Needed: 4,000 collars a year, two for each ball screw support unit. A collar passes clamping force and thrust along the screw's journal and gives a shaft seal its running surface.

Take the bearing's inner ring as datum. Its end face is 31.2 to 38 mm across. The journal is 30 mm h5, and the collar must slide on by hand. The seal is for a 38 mm shaft and fills the space from 1 to 8 mm; its lip touches at 3 mm and is 37.6 mm across when free. The fitter pushes the collar through the lip after the seal is in. On the nut's side a fixed step, bored 46, ends at 9 mm, and the nut must not reach behind it.

The force is up to 46 kN in compression. Speed reaches 2,500 rpm, in grease inside the lip and coolant mist outside.

A lip wears a soft track, and the end faces carry 46 kN. At 2,500 rpm the track passes the lip at π × 0.038 × 2,500 / 60 = 5 m/s, and above 4 m/s it needs at least 55 HRC. So I use C45, turned from tube and induction-hardened to at least 55 HRC. Track, bore and faces are then ground. It is oiled, not plated; the outer end can rust if coolant stands on it.

The length is 9 mm, which brings the nut's clamping face level with the end of the fixed step. The bore is 30.05 mm, the middle of E7, for a free slide.

Both ends taper over 1.4 mm to 36.4 mm across. That is smaller than the free lip, so the collar enters without cutting it, and it can go in either way round. The lip then runs 1.6 mm inside the full 38 mm track.

The tapers narrow the end faces. Against the ring, 31.2 to 36.4 mm across, there remain 276 mm², so the pressure is 46,000 / 276 = 167 MPa.

The part in OpenSCAD (millimetres):

```openscad
// Collar.

$fn = 96;

JOURNAL = 30;  // the ball screw's end, h5, which belongs to the machine
EDGE = 0.5;
COLLAR_D = 38;
COLLAR_BORE = JOURNAL + 0.05;  // middle of E7, to slide on by hand
COLLAR_L = 9;
LEAD_IN = 0.8;
LEAD_IN_L = 1.4;

module wall() {
    bore = COLLAR_BORE / 2;
    track = COLLAR_D / 2;
    polygon([
        [bore + EDGE, 0],
        [track - LEAD_IN, 0],
        [track, LEAD_IN_L],
        [track, COLLAR_L - LEAD_IN_L],
        [track - LEAD_IN, COLLAR_L],
        [bore + EDGE, COLLAR_L],
        [bore, COLLAR_L - EDGE],
        [bore, EDGE]
    ]);
}

module collar() {
    rotate_extrude() wall();
}

collar();
```
